- One long side and one end of the box that surrounds a furnace gas head. Two, set half a turn apart, close a rectangle 310 x 127 mm.
- Datum: centre of the box, z = 0 at the underside of a removable shield.
- It passes a flange opening of 310.4 x 127.4 mm at z = 206 to 211 and ends level with internal ledges at z = 212. The furnace well is 320 x 136 mm.
- The shield, about 1 kg, is pushed up from below and must hang from the long sides. It goes on and off by hand, without tools.
- The shield's lips stand outside the box, inner faces at y = ±64, tops at z = 11. Each long lip has two catches at x = ±54: 20 mm long, z = 6.5 to 10.5, reaching in to y = 61.5, with a 30° ramp on top.
- Behind each long side, a duct face at y = ±58.5 limits movement.
- Hot nitrogen and oxide powder. 240 a year.

There is no room in the well for latches, so the wall itself becomes the spring. The part is 1.2 mm 316L sheet, laser cut, with a single bend at the corner.

Three slits, 0.4 mm wide and rising to z = 126, cut two tongues 107.6 mm wide in the long side. The tongues reach down to z = 3, inside the shield's lips, while the rest of the wall stops at z = 13, above them.

A catch reaches 2 mm past the tongue's outer face. Bending a tongue that far at the catch, 119.5 mm below the slits' tops, takes about 11 N and 50 MPa, so thumbs can do it and the steel stays elastic. The duct face is 3.8 mm behind the wall, which is enough.

Each catch then snaps into an eye 28 x 4.5 mm. The lower edge of the eye carries the shield. The 8 mm of extra length leaves room for welds at the catch's ends and for the hot shield to grow.

The model, in build123d:

```python
"""Shroud half. One long wall and one end wall. To free the shield, a thumb presses the two middle tongues in."""

from build123d import *

SHROUD_T = 1.2
SHROUD_L, SHROUD_W = 310, 127
SHROUD_FOOT, SHROUD_TOP = 13, 212
TONGUE_FOOT = 3  # the middle tongues reach down into the shield frame and spring over its catches
SLIT_PITCH, SLIT_TOP, SLIT_W = 108, 126, 0.4
INSIDE_X, INSIDE_Y = SHROUD_L / 2 - SHROUD_T, SHROUD_W / 2 - SHROUD_T
SHIELD_PLAY = 0.5  # an eye is so much higher than its catch
CATCH_H = 4
CATCH_TOP = 10.5
EYE_L = 28  # a tongue's eye has room for the beads at its catch's ends, and lets the hot shield grow
UP = (Align.CENTER, Align.CENTER, Align.MIN)


def folded(plane, corners, width, t, radius=None):
    """A strip along a mid-line in the plane, centred on it."""
    with BuildPart() as strip:
        with BuildLine(plane) as path:
            FilletPolyline(corners, radius=radius or 1.5 * t)
        start, second = (plane.from_local_coords(c) for c in corners[:2])
        with BuildSketch(Plane(start, x_dir=plane.z_dir, z_dir=second - start)):
            Rectangle(width, t)
        sweep(path=path.line)
    return strip.part


x, y = INSIDE_X + SHROUD_T / 2, INSIDE_Y + SHROUD_T / 2
with BuildPart() as half:
    add(folded(Plane.XY.offset((SHROUD_FOOT + SHROUD_TOP) / 2), [(SHROUD_L / 2, -y), (-x, -y), (-x, INSIDE_Y)], SHROUD_TOP - SHROUD_FOOT, SHROUD_T))
    with BuildSketch(Plane.XZ.offset(INSIDE_Y)):
        with Locations((0, TONGUE_FOOT)):
            Rectangle(2 * SLIT_PITCH, SHROUD_FOOT - TONGUE_FOOT, align=UP[1:])
    extrude(amount=SHROUD_T)
    with BuildSketch(Plane.XZ.offset(INSIDE_Y)):
        with GridLocations(SLIT_PITCH, 0, 3, 1):
            SlotOverall(2 * SLIT_TOP, SLIT_W, rotation=90)
        with Locations((0, CATCH_TOP - CATCH_H)):
            with GridLocations(SLIT_PITCH, 0, 2, 1):
                RectangleRounded(EYE_L, CATCH_H + SHIELD_PLAY, SHROUD_T / 2, align=UP[1:])
    extrude(amount=SHROUD_T, mode=Mode.SUBTRACT)

result = half.part
```
